Please design the rear bearing for a small pendulum shaft in a metronome. It sits in an acetal wall about 1.5 mm thick and square to the shaft, in a drilled 2.5 mm hole in line with the shaft, and goes in from the front.

Taking the wall's front face as datum: the shaft's hard steel pivot is 1.2 mm in diameter and ends in a 60° cone with a 0.1 mm tip radius, the tip 0.86 mm behind the datum. The shaft's thicker seat starts 1.1 mm in front of it, and there is 1.5 mm free behind the wall.

The shaft swings up to 50° each way, and friction decides whether it keeps time. Normal load is under 0.1 N. A finger on the rod can drive the shaft backward with up to about 50 N, and the bearing must not shift. It gets a drop of oil and works indoors. Yearly need: 60,000.

A steel point needs a hard cup, and acetal can't give one, so this is a separate steel bush. The cup is a 90° cone behind a 1.5 mm mouth, 1.45 mm deep in all, so the 60° pivot touches only near its tip.

The body is 2.6 mm for the 2.5 mm hole, knurled and pressed in. It is full size for 1.6 mm behind the flange, so the whole wall grips it, and its end is bevelled to start straight.

The 3.6 × 0.5 mm flange fixes the depth and takes the thrust: 50 N on its 4.9 mm² ring is about 10 MPa on the acetal, which yields at about 60 MPa. It leaves 0.6 mm to the shaft's seat.

Flange and cup are coined in the header from 16MnCr5. The bush is then case hardened to about 60 HRC and tumbled bright, because a cup this small can't be ground.

The part in CadQuery (millimetres):

```python
"""Rear bush. The rear pivot's hard cup, knurled, and pressed in up to its flange.
z runs backward from the flange's front face, so the wall's front face is at z = 0.5."""

import cadquery as cq

CUP_D, CUP_MOUTH, BUSH_D, BUSH_L, BUSH_FLANGE_D, BUSH_FLANGE_T = 1.5, 0.7, 2.6, 2.4, 3.6, 0.5

CUP = [(0, CUP_MOUTH + CUP_D / 2), (CUP_D / 2, CUP_MOUTH), (CUP_D / 2, 0)]  # a cone of 90 degrees, behind a mouth that takes knocks
BUSH_PROFILE = [*CUP, (BUSH_FLANGE_D / 2, 0), (BUSH_FLANGE_D / 2, BUSH_FLANGE_T), (BUSH_D / 2, BUSH_FLANGE_T), (BUSH_D / 2, BUSH_L - 0.3), (BUSH_D / 2 - 0.2, BUSH_L), (0, BUSH_L)]

# A profile of (r, z), revolved about z.
result = cq.Workplane("XZ").polyline(BUSH_PROFILE).close().revolve(360, (0, 0), (0, 1))
```
